Turning once an hour, this arbor takes the mainspring's drive to a clock's hands. Heights run forward from the back plate's inside face.

- Back plate: 2 mm thick, 2 mm hole. Front plate: from 30 to 32, 3 mm hole.
- Driving wheel: 80 teeth, module 0.4, profile shift −0.4, from 25.2 to 26.2. Its axis is 18 mm away, and it turns once in eight hours.
- Driven wheel: 3.5 mm bore, from 1.2 to 2.2; it must run square.
- Hand sleeve: 2 mm bore, turning on the arbor from 32.8 to 48.65, with a spring washer 0.5 mm high behind it.
- The hand and its collet end at 50.2. There a 0.8 mm taper pin holds them against the washer's 20 N.
- Door glass: at 53.

Worst torque is 18 N mm. The pivots are oiled, and some dust gets in. 300 a year.

An 8 to 1 step from 80 teeth needs ten leaves, and they also suit the 18 mm distance. A profile shift of +0.4 balances the wheel's −0.4 and counters undercut. The leaves run from 24.4 to 27.2, beyond both faces of the wheel.

Leaves and pivots must resist wear, so the arbor is C45, turned, hobbed, hardened and ground. Its 3 mm body lies under the roots, clear of the hob. There 18 N mm gives only 3.4 MPa, so fits set the sizes, not strength.

The driven wheel presses onto a 3.525 mm seat, against a 6 mm shoulder that holds it square. The pivots are 1.95 and 2.95 mm, with 0.1 mm of end shake at each plate.

In front, a shoulder at 32.3 backs the washer. The 1.95 mm stem carries the sleeve, has its pin hole at 50.6 and ends at 51.7, 1.3 mm short of the glass.

The part in FreeCAD (millimetres):

```python
"""Centre arbor."""

import FreeCAD as App
import Part
from FreeCAD import Vector
from math import acos, cos, degrees, pi, radians, sin, tan


def polar(r, angle, z=0):
    return Vector(r * cos(radians(angle)), r * sin(radians(angle)), z)


PLATE_T = 2
GAP = 30
SHAKE = 0.1
PLAY = 0.05
TIGHT = 0.025
WHEEL_BORE = 3.5
PIN_HOLE = 0.8
BACKLASH = 0.12
GEARS = {"centre pinion": (0.4, 10, 0.4)}
WHEEL_Z = {"centre": 1.2}
CANNON_Z = 32.8
MINUTE_HAND_Z = 48.2
HAND_T = 0.5
WHEEL_T = 1
SHOULDER_D = 6  # each wheel is pressed home against a shoulder of its arbor
LEAD = 0.15


def shaft(z, *steps):
    """A stepped round piece from z; each step is (diameter, end), and a third number tapers it to that diameter."""
    points = [(0, z)]
    for d, end, *taper in steps:
        points += [(d / 2, z), ((taper or [d])[0] / 2, end)]
        z = end
    points = [*dict.fromkeys(points), (0, z), points[0]]
    profile = Part.makePolygon([Vector(x, 0, h) for x, h in points])
    return Part.Face(profile).revolve(Vector(0, 0, 0), Vector(0, 0, 1), 360)


def teeth(gear, start, end):
    """Involute teeth of 20 degrees, the first along x."""
    module, count, shift = GEARS[gear]
    angle = radians(20)
    pitch_r = module * count / 2
    base, tip = pitch_r * cos(angle), pitch_r + module * (1 + shift)
    root = pitch_r - module * (1.25 - shift)
    middle = (base + tip) / 2

    def half(r):
        roll = acos(base / r)
        return degrees((pi / 2 + 2 * shift * tan(angle) - BACKLASH / 2) / count + tan(angle) - angle - tan(roll) + roll)

    pitch = 360 / count
    edges = []
    for i in range(count):
        at = pitch * i
        root_1 = polar(root, at - half(base), start)
        base_1 = polar(base, at - half(base), start)
        middle_1 = polar(middle, at - half(middle), start)
        tip_1 = polar(tip, at - half(tip), start)
        tip_2 = polar(tip, at + half(tip), start)
        middle_2 = polar(middle, at + half(middle), start)
        base_2 = polar(base, at + half(base), start)
        root_2 = polar(root, at + half(base), start)
        next_root = polar(root, at + pitch - half(base), start)
        edges += [
            Part.LineSegment(root_1, base_1).toShape(),
            Part.Arc(base_1, middle_1, tip_1).toShape(),
            Part.LineSegment(tip_1, tip_2).toShape(),
            Part.Arc(tip_2, middle_2, base_2).toShape(),
            Part.LineSegment(base_2, root_2).toShape(),
            Part.LineSegment(root_2, next_root).toShape(),
        ]
    return Part.Face(Part.Wire(edges)).extrude(Vector(0, 0, end - start))


STOUT = 2 - PLAY
SEAT = WHEEL_BORE + TIGHT
PINIONS = {"centre": ("centre pinion", 24.4, 27.2)}

INSIDE = GAP - SHAKE
COLLET_PIN_Z = MINUTE_HAND_Z + HAND_T + 1.5 + PIN_HOLE / 2

piece = shaft(
    -PLATE_T,
    (STOUT - 2 * LEAD, LEAD - PLATE_T, STOUT),
    (STOUT, SHAKE),
    (3, WHEEL_Z["centre"] - 0.6),
    (SEAT - LEAD, WHEEL_Z["centre"] - 0.3, SEAT),
    (SEAT, WHEEL_Z["centre"] + WHEEL_T),
    (SHOULDER_D, WHEEL_Z["centre"] + WHEEL_T + 0.6),
    (3, PINIONS["centre"][2]),
    (3.3, INSIDE),
    (3 - PLAY, CANNON_Z - 0.5),
    (STOUT, COLLET_PIN_Z + 1.1),
)
piece = piece.fuse(teeth(*PINIONS["centre"])).removeSplitter()

pin_hole = Part.makeCylinder(PIN_HOLE / 2, 6, Vector(0, -3, COLLET_PIN_Z), Vector(0, 1, 0))

result = piece.cut(pin_hole).removeSplitter()
Part.show(result)
```
